An action camera of up to 125 g rides on top of our drone's nose, and it needs a seat. The camera should look 10 to 20 degrees upward and is held by a 15 mm strap passed under the seat and over the camera. It must not slide backward.

The seat stands on a flat plate. Measure from the middle of the plate's four standoff holes, X toward the tail, Z up from its upper face. Two M3 × 10 button head screws, heads 5.7 mm across, hold it at X −42.5, Y ±9.5. They pass through the 2 mm plate into standoffs and need at least 5 mm of thread there. They are driven from straight above with the seat in place.

The battery begins at X −30. Stay below Z 20. A hand may press on the seat with 50 N, and parked vans reach 50 °C. Rubbery plastics are not available. 300 a year.

I print this in PETG, which is tough and stands the van's heat. It is printed on its side, so the beads run along the deck and round the strap tunnel, and nothing needs support. PETG will not damp vibration as rubber would.

The deck is 32 by 25 mm and slopes up 14 degrees toward the nose, with a 6.5 mm stop behind the camera. Under it, the strap tunnel is 18.9 mm long at its floor. A brace 2.2 mm thick leans forward from the base to carry the deck's thick nose. The highest point is at Z 14.7.

The base is 1.8 mm thick, which leaves 10 − 2 − 1.8 = 6.2 mm of thread. Notches 6.6 mm wide in the deck's sides let screw heads and driver through.

A 50 N push at mid-deck gives about 167 N mm beside the notches. On the 13.5 by 1.8 mm left there that is 23 MPa, about half of what PETG bears along its beads. Right over the notches the same push gives about 40 MPa, which leaves little margin.

The model, in CadQuery:

```python
"""Camera shelf. A sloping deck with a back stop. A brace leans forward from the base to the deck's nose; the camera's strap runs through the tunnel behind it."""

from math import cos, radians, sin
import cadquery as cq

BAR_PITCH = 85               # between the front and rear standoffs
POST_TRACK = 19              # between the left and right standoffs
SHELF_W = 25
SHELF_TILT = 14
SHELF_BACK_X, SHELF_FRONT_X = -33, -58.7    # the base's ends
SHELF_WALL = 1.8
DECK_Z, DECK_L = 7, 32       # at the foot of the back stop; length from there
STOP_H = 6.5
BRACE_BACK, BRACE_LEAN, BRACE_T = 2.5, 28, 2.2    # its foot behind the base's front edge; degrees forward; thickness
CHIN_FROM, CHIN_DEPTH = 5, 6    # the deck's thick nose: its lowest corner behind the edge and under the deck's face
SHELF_R, TUNNEL_R, CHIN_R = 0.6, 1, 2
NOTCH_W = 6.6
PRINTED_M3 = 3.4
BAR_Y = BAR_PITCH / 2
POST_X = POST_TRACK / 2
SIDES = (1, -1)


def corners_at(body, *points):
    """The edges across a body that lie nearest to these points of its profile."""
    across = body.edges("|Y")
    return body.newObject([across.edges(cq.selectors.NearestToPointSelector((x, 0, z))).val() for x, z in points])


def both_sides(*points):
    """Points and their mirror images across the X axis."""
    return [(x, side * y) for x, y in points for side in SIDES]


def slanted(start, angle, along, across=0):
    """The point so far along and to the left of a line that leaves start at this angle."""
    a = radians(angle)
    return start[0] + along * cos(a) - across * sin(a), start[1] + along * sin(a) + across * cos(a)


def crossing(start, angle, other, other_angle):
    """Where two lines meet, each given by a point and an angle."""
    a, b = radians(angle), radians(other_angle)
    return slanted(start, angle, ((other[0] - start[0]) * sin(b) - (other[1] - start[1]) * cos(b)) / sin(b - a))


foot = (SHELF_BACK_X - SHELF_WALL, DECK_Z)
deck = lambda along, down: slanted(foot, 180 - SHELF_TILT, along, down)
heel = (SHELF_FRONT_X + BRACE_BACK, SHELF_WALL)
inner_heel = (heel[0] + BRACE_T / cos(radians(BRACE_LEAN)), SHELF_WALL)
chin = deck(DECK_L - CHIN_FROM, CHIN_DEPTH)
throat = crossing(heel, 90 + BRACE_LEAN, chin, -SHELF_TILT)
roof = deck(0, SHELF_WALL)

shelf = (
    cq.Workplane("XZ")
    .polyline([(SHELF_FRONT_X, 0), (SHELF_BACK_X, 0), (SHELF_BACK_X, DECK_Z), deck(-SHELF_WALL, -STOP_H), deck(0, -STOP_H), foot,
               deck(DECK_L, 0), deck(DECK_L, SHELF_WALL), chin, throat, heel, (SHELF_FRONT_X, SHELF_WALL)])
    .close()
    .extrude(SHELF_W / 2, both=True)
)
shelf = corners_at(shelf, deck(-SHELF_WALL, -STOP_H), deck(0, -STOP_H), deck(DECK_L, 0), heel).fillet(SHELF_R)
shelf = corners_at(shelf, deck(DECK_L, SHELF_WALL), chin, throat).fillet(CHIN_R)

tunnel = (
    cq.Workplane("XZ")
    .polyline([inner_heel, (foot[0], SHELF_WALL), crossing(foot, 90, roof, -SHELF_TILT),
               crossing(inner_heel, 90 + BRACE_LEAN, roof, -SHELF_TILT)])
    .close()
    .extrude(SHELF_W / 2, both=True)
    .edges("|Y")
    .fillet(TUNNEL_R)
)
notches = (
    cq.Workplane("XY")
    .workplane(offset=SHELF_WALL)
    .pushPoints(both_sides((-BAR_Y, SHELF_W / 2)))
    .slot2D(SHELF_W - POST_TRACK + NOTCH_W, NOTCH_W, 90)
    .extrude(DECK_Z + STOP_H)
)
holes = (
    cq.Workplane("XY")
    .pushPoints(both_sides((-BAR_Y, POST_X)))
    .circle(PRINTED_M3 / 2)
    .extrude(DECK_Z)
)

result = shelf.cut(tunnel).cut(notches).cut(holes)
```
